This is the top cover of a small folding quadcopter, 100,000 a year. Measure from the centreline, the midpoint of the four arm pivots (y toward the tail) and the seam with the lower shell.

- The lower shell offers 1.7 mm screws from below at (±6.6, -59.5), (±25.3, 20.4), (±18.3, 47), (±35.8, 57.9) and (±35.7, 38.7).
- The rear arms turn on posts at (±46, 55.5). Each post's top is 4.2 mm above the seam, with a 3.7 mm socket and a screw up its middle. A hard landing pushes it sideways with 56 N.
- Those arms swing 120° forward from 36.5° behind the cross axis.
- A battery 29 mm wide, reaching 5.6 mm above the seam, slides out at the tail.
- A 15.4 x 3.4 mm power button, lengthwise, is centred at (0, 1). Its spring is fixed at (0, 20.5), 13.8 mm up.
- The front shoulder cover hangs from (±4.5, -41), 11 mm up.
- The camera's bezel closes the nose. Its axis passes through (0, -69.6), 1 mm up, and points 12° down. This shell holds it by a 2.6 mm wide groove, which runs back from that point and whose flat lies 8.35 mm above the axis.
- The circuit board below needs cooling air.

The shell is a broad, light cover with many fixings on its inside, so I mould it in ABS with a 1.05 mm wall and 1.5° of draft. All bosses hang straight down, and their blind holes let the screws form their own threads, so no screw shows on top.

Over each rear post, a 7.6 mm collar bears on the post's top and a 3.5 mm spigot enters its socket. The 56 N push shears about 8 mm² of spigot, or 7 MPa, which ABS carries. The arm slots and the battery's door are open to the seam, so the core forms them without slides.

The button's opening is 15.8 x 3.8 mm, which leaves 0.2 mm all round, with a collar under it and a bevel on top for the fingertip. Seven slanted vents on each side, 1.1 mm wide, let warm air out above the board. The trailing edge is rounded to 2 mm. At the nose, a 1.3 mm thick rib hangs into the bezel's groove, about 0.1 mm over its flat, so the bezel can't slide out or roll.

CAD program (CadQuery, mm):

```python
"""Upper shell."""

import math
import cadquery as cq

SEAM = 22  # height of the seam of shells, shoulders, arms and battery
WALL = 1.1
BACK_WALL = 1.05
GAP = 0.2  # between mouldings that lie side by side or one in the other
DRAFT, BOSS_DRAFT = 1.5, 0.7  # degrees
PIVOT_X, PIVOT_Y = 46, 55.5
ARM_ANGLE = 36.5
FOLD_REAR = 120
BACK = [(-76, 9.8, 33.6, 9.5, 26.8, 8.1, 30.4, 5.9, 32.8), (-70, 11.3, 35.1, 11, 27.4, 9.5, 31.4, 7, 34.2), (-64, 12.6, 36.4, 12.2, 28, 10.8, 32.3, 8.2, 35.4),
        (-52, 13.5, 38.4, 13.2, 28.8, 12, 33.6, 9.5, 37.4), (-40, 14, 39.8, 13.7, 29.4, 12.6, 34.6, 10.2, 38.8), (-25, 15.4, 41, 15, 29.8, 13.8, 35.4, 11.3, 40),
        (-12, 17.8, 41.6, 17.3, 30, 15.7, 35.6, 12.7, 40.6), (0, 19.9, 41.8, 19.3, 30, 17.4, 35.6, 14, 40.8), (10, 22.8, 41.7, 22.2, 30.2, 19.4, 34.8, 15.2, 40.9),
        (20, 29.8, 41.3, 29.2, 30.4, 22.8, 32.6, 16.6, 40.8), (30, 37.2, 40.5, 36.6, 30.2, 26, 31.6, 18, 40), (40, 45.4, 39.2, 44.8, 29.8, 28, 31, 18.4, 38.4),
        (52, 57, 36.6, 56.4, 29.2, 30, 30.5, 18.6, 35.4), (68, 73, 31.6, 72.4, 28.2, 35, 29.4, 20, 31)]
TAIL = [(0, 48.2), (9, 49), (18, 52.4), (30, 58.6), (45, 65.8), (56, 71.2)]  # trailing edge in plan
TAIL_WALL, TAIL_EDGE = 1.5, 2
NOSE_Y, NOSE_Z, NOSE_TILT = -69.6, 23, 12  # the camera looks a little down
CHEEK_TOP = [(-80, 6), (-72, 7.2), (-66.5, 7.8), (-63.5, 4.6), (-60.5, 1), (-55, -1.4), (-46, -3.6)]  # y, and where the seam's 45 degree face meets x = 0
SHOULDER = [(0, -50, -5.2, 32, 32.4, 15.6), (14, -52, -5.4, 31.8, 32.4, 15.6), (18, -53.3, -5.8, 31.7, 32.2, 15.6), (21, -54.4, -8.8, 31.6, 32, 15.6),
            (26, -56.5, -17.4, 31.3, 31.6, 15.7), (34, -60.5, -28.2, 30.6, 31, 15.8), (46, -67.1, -40.6, 29.2, 30.2, 16), (60, -75.2, -54.4, 27.6, 29, 16.2)]
TIP = [(3.4, -13), (8.7, 0.5), (4.8, 13)]  # arc of a shoulder's tip, in u and v
SLOT_Z0, SLOT_Z1 = 17.8, 26.2  # the opening that an arm swings in
REAR_SLOT = ((57, 52), (40, 33.5))
HEEL_U = 1
HUB_R = 7.5
VENTS, VENT_PITCH, VENT_WIDTH, VENT_SLANT = 7, 3.2, 1.1, 29
VENT_X, VENT_Y, VENT_LENGTHS = 14.2, 15.6, (7.5, 10.5)
BUTTON_Y, BUTTON_L, BUTTON_W, BUTTON_TOP = 1, 15.4, 3.4, 42.2
BUTTON_COLLAR_Z = 39.4
SPRING_Z = 35.8
EYE_Y = 20.5
BEZEL_NECK_R = 8.3
BEZEL_GROOVE = 2.6
SCREW_D = 1.7
PILOT = 0.8
BOSS_D = 3.5
SHELL_SCREWS = [(6.6, -59.5), (25.3, 20.4), (18.3, 47)]
CORNER_SCREW_REAR = (-6.8, -8)  # u, v of the open arm
STOP_SCREW_REAR = (15.5, 12.1)  # u, v of the folded arm
COVER_SCREW = (4.5, -41)
COVER_PAD_Z1 = 33
SPIGOT_D = 3.5
POST_SOCKET_Z = 23.7
BAT_W = 29
BAT_Z0 = 14
BAT_Z1 = 27.6
BAT_PLAY = 0.25


def even(rows, count):
    """Rows at even steps, on curves that pass through the given ones and never overshoot them."""
    steps = [math.hypot(b[0] - a[0], 0.7 * max(abs(v - u) for u, v in zip(a[1:], b[1:]))) for a, b in zip(rows, rows[1:])]
    rates = [[(v - u) / h for u, v in zip(a, b)] for a, b, h in zip(rows, rows[1:], steps)]
    slopes = [rates[0], *([2 * p * q / (p + q) if p * q > 0 else 0 for p, q in zip(a, b)] for a, b in zip(rates, rates[1:])), rates[-1]]
    out = []
    for i in range(count):
        s, k = i * sum(steps) / (count - 1), 0
        while k < len(steps) - 1 and s > steps[k]:
            s, k = s - steps[k], k + 1
        t, h = s / steps[k], steps[k]
        out.append([(1 + 2 * t) * (1 - t) ** 2 * a + t * (1 - t) ** 2 * h * p + t * t * (3 - 2 * t) * b + t * t * (t - 1) * h * q
                    for a, b, p, q in zip(rows[k], rows[k + 1], slopes[k], slopes[k + 1])])
    return out


def curve(points):
    """A smooth curve inside its control polygon."""
    spans = len(points) - 3
    knots = [0] * 3 + list(range(spans + 1)) + [spans] * 3

    def at(t):
        k = min(t, spans - 1) + 3
        d = list(points[k - 3:k + 1])
        for r in (1, 2, 3):
            for j in range(3, r - 1, -1):
                low, high = knots[j + k - 3], knots[j + 1 + k - r]
                a = (t - low) / (high - low)
                d[j] = d[j - 1] * (1 - a) + d[j] * a
        return d[3]

    ends = [(points[1] - points[0]) * (3 * spans), (points[-1] - points[-2]) * (3 * spans)]
    return cq.Edge.makeSpline([at(k) for k in range(spans + 1)], tangents=ends, parameters=[k / spans for k in range(spans + 1)], scale=False)


def arch(points):
    return cq.Wire.assembleEdges([curve(points), cq.Edge.makeLine(points[-1], points[0])])


def skin(net, along, wall):
    """The half body above the seam, lofted through control polygons. With wall, the room inside, which reaches past the seam."""
    along, sections = cq.Vector(*along), []
    for i, row in enumerate(net):
        middle, points = (row[0] + row[-1]) * 0.5, []
        for j, p in enumerate(row):
            ways = [(b - a).normalized() for a, b in zip(row[max(j - 1, 0):j + 1], row[max(j - 1, 0) + 1:j + 2])]
            tangent = sum(ways, cq.Vector()).normalized()
            inward = tangent.cross(along)
            inward = inward * math.copysign(1, inward.dot(middle - p))
            run = net[min(i + 1, len(net) - 1)][j] - net[max(i - 1, 0)][j]
            points.append(p + inward * (wall * math.hypot(1, run.dot(inward) / run.dot(along)) / math.sqrt(tangent.dot(ways[0]))))
        for j in (0, -1):
            points[j] = cq.Vector(points[j].x, points[j].y, SEAM - (0.5 if wall else 0))
        sections.append(arch(points))
    return cq.Solid.makeLoft(sections)


def lean(z, degrees=DRAFT):
    return (z - SEAM) * math.tan(math.radians(degrees))


def fuselage(wall=0.0):
    """Spine and rear shoulders in one loft, before nose and tail are trimmed."""
    net = []
    for y, w, crown, xe, ze, xr, zr, xc, zc in even(BACK, 26):
        knee, f = SEAM + 0.55 * (ze - SEAM), 5 / (math.hypot(xe - xr, ze - zr) + 6)
        half = [(w, SEAM), (w - lean(knee), knee), (xe, ze), (xe + f * (xr - xe), ze + f * (zr - ze)), (xr, zr), (xc, zc), (0.45 * xc, crown)]
        net.append([cq.Vector(x, y, z) for x, z in half + [(-x, z) for x, z in half[::-1]]])
    return skin(net, (0, 1, 0), wall)


def shoulder(wall=0.0):
    """The front shoulder on the +x side, before its tip is trimmed."""
    net = []
    for x, y0, y1, z0, z1, _ in even(SHOULDER, 22):
        crown = 0.5
        k0, k1 = SEAM + 0.55 * (z0 - SEAM), SEAM + 0.6 * (z1 - SEAM)
        points = [(y0, SEAM), (y0 + lean(k0, 2), k0), (y0 + 0.5, z0 - crown), (y0 + 4.5, z0), ((y0 + y1) / 2, (z0 + z1) / 2 + crown),
                  (y1 - 5, z1), (y1 - 0.6, z1 - crown), (y1 - lean(k1, 3), k1), (y1, SEAM)]
        net.append([cq.Vector(x, y, z) for y, z in points])
    return skin(net, (1, 0, 0), wall)


def plan(u, v, fold=0):
    """x and y of a point of the rear arm on the +x side, folded by so many degrees."""
    a = math.radians(fold - ARM_ANGLE)
    return PIVOT_X + u * math.cos(a) - v * math.sin(a), PIVOT_Y - u * math.sin(a) - v * math.cos(a)


def both(*shapes):
    """The shapes and their mirror images on the other side."""
    return [*shapes, *(s.mirror("YZ") for s in shapes)]


def group(*shapes):
    return cq.Workplane().newObject(list(shapes))


def block(x0, x1, y0, y1, z0, z1):
    return cq.Solid.makeBox(x1 - x0, y1 - y0, z1 - z0, cq.Vector(x0, y0, z0))


NOSE = cq.Plane((0, NOSE_Y, NOSE_Z), (1, 0, 0), (0, -math.cos(math.radians(NOSE_TILT)), -math.sin(math.radians(NOSE_TILT))))


def ahead(back=0.0):
    """All that lies in front of the shells' nose."""
    return cq.Workplane(NOSE).workplane(offset=-back).box(60, 60, 30 + back, centered=(True, True, False)).val()


def behind(inset=0.0):
    """All that lies behind the drafted trailing edge."""
    def outline(z):
        shift = inset + lean(z)
        half = [(x, y - shift * (1.1 if x > 10 else 1)) for x, y in TAIL]
        points = [(-x, y) for x, y in half[:0:-1]] + half
        return (cq.Workplane(origin=(0, 0, z)).spline(points, parameters=[x for x, y in points])
                .lineTo(TAIL[-1][0], 90).lineTo(-TAIL[-1][0], 90).close().val())
    return cq.Solid.makeLoft([outline(SEAM - 2), outline(SEAM + 24)], True)


def past_tip(inset=0.0):
    """All that lies past the drafted tip of the shoulder on the +x side."""
    def outline(z):
        shift = inset + lean(z, 3)
        a, b, c = (plan(u - shift, v) for u, v in TIP)
        return (cq.Workplane(origin=(0, 0, z)).moveTo(*a).threePointArc(b, c)
                .lineTo(*plan(45, 25)).lineTo(*plan(45, -25)).close().val())
    return cq.Solid.makeLoft([outline(SEAM - 2), outline(SEAM + 14)], True)


def arm_slot():
    """The opening in the shoulder on the +x side: across the tip, and along the flank to a round end."""
    a, b = (cq.Vector(x, y, SEAM) for x, y in REAR_SLOT)
    way, high = (b - a).normalized(), SLOT_Z1 - SLOT_Z0
    flank = cq.Plane((a + b) * 0.5, way, way.cross(cq.Vector(0, 0, 1)))
    across = (
        cq.Workplane(origin=(0, 0, SLOT_Z0))
        .polyline([plan(u, v) for u, v in ((HEEL_U, 13), (14, 13), (14, -14), (HEEL_U, -14))])
        .close()
        .extrude(high)
    )
    return cq.Workplane(flank).slot2D((b - a).Length, high).extrude(3.2, both=True).union(across).val()


def cheek_zone(more=0.0):
    """The part of the nose, on the +x side, that belongs to the front shoulders."""
    seam = [(y, SEAM + q + 1.4 * more) for y, q in CHEEK_TOP]
    rim = cq.Workplane("YZ").spline(seam).lineTo(seam[-1][0], -5).lineTo(seam[0][0], -5).close().val()
    return cq.Solid.extrudeLinear(rim, [], cq.Vector(22, 0, 22)).intersect(block(1, 17, -79, -47, SEAM - 2, 38))


def peg(x, y, z0, z1, d, draft=BOSS_DRAFT):
    """A drafted pin, boss or hole that is d across at its tip, z1, and wider at its root, z0."""
    high = abs(z1 - z0)
    return cq.Solid.makeCone(d / 2 + high * math.tan(math.radians(draft)), d / 2, high, cq.Vector(x, y, z0), cq.Vector(0, 0, math.copysign(1, z1 - z0)))


def rib(x, y, heading, length, width, z0, z1, draft=BOSS_DRAFT):
    """A drafted rib from x, y along its heading, of that length and width at its tip, z1."""
    more, high = abs(z1 - z0) * math.tan(math.radians(draft)), abs(z1 - z0)
    way = cq.Vector(math.cos(math.radians(heading)), math.sin(math.radians(heading)), 0)
    up = cq.Vector(0, 0, math.copysign(1, z1 - z0))
    across = way.cross(up)
    at = cq.Plane(cq.Vector(x, y, z0) - way * more - across * (width / 2 + more), way, across)
    return cq.Solid.makeWedge(length + 2 * more, high, width + 2 * more, more, more, length + more, width + more).moved(cq.Location(at))


def slot_prism(x, y, heading, length, width, z0, z1):
    return cq.Workplane(origin=(x, y, z0)).slot2D(length, width, heading).extrude(z1 - z0).val()


def pairs(points):
    return [(sx * x, y) for x, y in points for sx in (1, -1)]


def joint_screws():
    """The two screws beside a rear fold on the +x side: at the trailing corner, and in the boss that stops the folded arm."""
    return [plan(*CORNER_SCREW_REAR), plan(*STOP_SCREW_REAR, FOLD_REAR)]


def heel_stop():
    """The wall is thicker from the corner screw to the slot's end, where the open arm's heel meets it."""
    u = CORNER_SCREW_REAR[0]
    return rib(*plan(u, -HUB_R - 2.4), ARM_ANGLE, HEEL_U + GAP - u, 4, SEAM + 12, SEAM)


def pilot(x, y, z0, z1, d=SCREW_D):
    """The blind hole in which a screw forms its thread, from its mouth at z0."""
    return peg(x, y, z0 - 1, z1, round(PILOT * d - 0.1, 2)).fuse(peg(x, y, z0 - 0.1, z0 + 0.3, PILOT * d - 0.1, 35))


def pivot_boss():
    """The upper half's boss over a post: a collar that keeps the hub down, and a spigot for the post's socket."""
    return [peg(PIVOT_X, PIVOT_Y, 34, SLOT_Z1, 7.6), peg(PIVOT_X, PIVOT_Y, SLOT_Z1 + 1, POST_SOCKET_Z + 0.1, SPIGOT_D)]


def battery_door():
    return block(-BAT_W / 2 - BAT_PLAY, BAT_W / 2 + BAT_PLAY, 42, 58, BAT_Z0, BAT_Z1 + BAT_PLAY)


def shell_openings():
    """What is cut out of a fuselage half: the shoulders' windows, the cheeks, the arm slots and the battery's door."""
    return [*both(shoulder(-GAP), cheek_zone(GAP), arm_slot()), battery_door()]


def shell_room():
    return fuselage(BACK_WALL).cut(behind(TAIL_WALL), *both(past_tip(WALL)))


def shell_body():
    def at_tail(edge):
        p = edge.positionAt(0.5)
        return abs(p.x) < 1 and p.y > 40 and abs(p.z - SEAM) > 1

    trimmed = cq.Workplane(obj=fuselage()).cut(behind(), clean=False).solids()
    return trimmed.edges().filter(at_tail).fillet(TAIL_EDGE).cut(group(ahead(GAP), *both(past_tip())))


def nose_rib():
    """The rib that stands in the bezel's groove."""
    seat = NOSE.toWorldCoords((0, BEZEL_NECK_R + 0.05, 0.8 - BEZEL_GROOVE))
    return rib(-2.5, seat.y - 0.05, 0, 5, 1.3, SEAM + 18, seat.z + 0.22)


def shell_screws():
    return pairs(SHELL_SCREWS + joint_screws())


def make_upper_shell():
    collar = slot_prism(0, BUTTON_Y, 90, BUTTON_L + 2.8, BUTTON_W + 2.8, BUTTON_COLLAR_Z, 45)
    bosses = [*(peg(x, y, 45, SEAM, BOSS_D) for x, y in shell_screws()), *(peg(x, y, 45, COVER_PAD_Z1, BOSS_D) for x, y in pairs([COVER_SCREW])),
              *both(*pivot_boss(), rib(*SHELL_SCREWS[1], -ARM_ANGLE, 4, 1.6, 45, SEAM)), collar, peg(0, EYE_Y, 45, SPRING_Z, BOSS_D), nose_rib()]
    vents = []
    slant = math.radians(VENT_SLANT)
    for k in range(VENTS):
        length = VENT_LENGTHS[0] + (VENT_LENGTHS[1] - VENT_LENGTHS[0]) * k / (VENTS - 1)
        x, y = VENT_X + length / 2 * math.cos(slant), VENT_Y + k * VENT_PITCH + length / 2 * math.sin(slant)
        vents.append(slot_prism(x, y, VENT_SLANT, length, VENT_WIDTH, 28, 45))
    shell = (
        shell_body()
        .cut(group(shell_room().cut(*bosses, *both(heel_stop()))))
        .cut(group(*(opening.cut(*bosses) for opening in shell_openings())))
        .cut(group(*both(*vents)))
    )
    # the button's opening, with a bevel round it
    opening = cq.Workplane(origin=(0, BUTTON_Y, BUTTON_COLLAR_Z - 1)).slot2D(BUTTON_L + 0.4, BUTTON_W + 0.4, 90).extrude(5)
    bevel = (
        cq.Workplane(origin=(0, BUTTON_Y, BUTTON_TOP - 1.6))
        .slot2D(BUTTON_L + 3.4, BUTTON_W + 3.4, 90)
        .extrude(5)
        .faces("<Z")
        .edges()
        .chamfer(1.6)
    )
    pilots = [*(pilot(x, y, SEAM, 26.8) for x, y in shell_screws()), *(pilot(x, y, COVER_PAD_Z1, 37.6) for x, y in pairs([COVER_SCREW])),
              *(pilot(x, y, POST_SOCKET_Z + 0.1, 28.3) for x, y in pairs([(PIVOT_X, PIVOT_Y)])), pilot(0, EYE_Y, SPRING_Z, SPRING_Z + 4.5)]
    return shell.cut(opening).cut(bevel).cut(group(*pilots))


result = make_upper_shell()
```
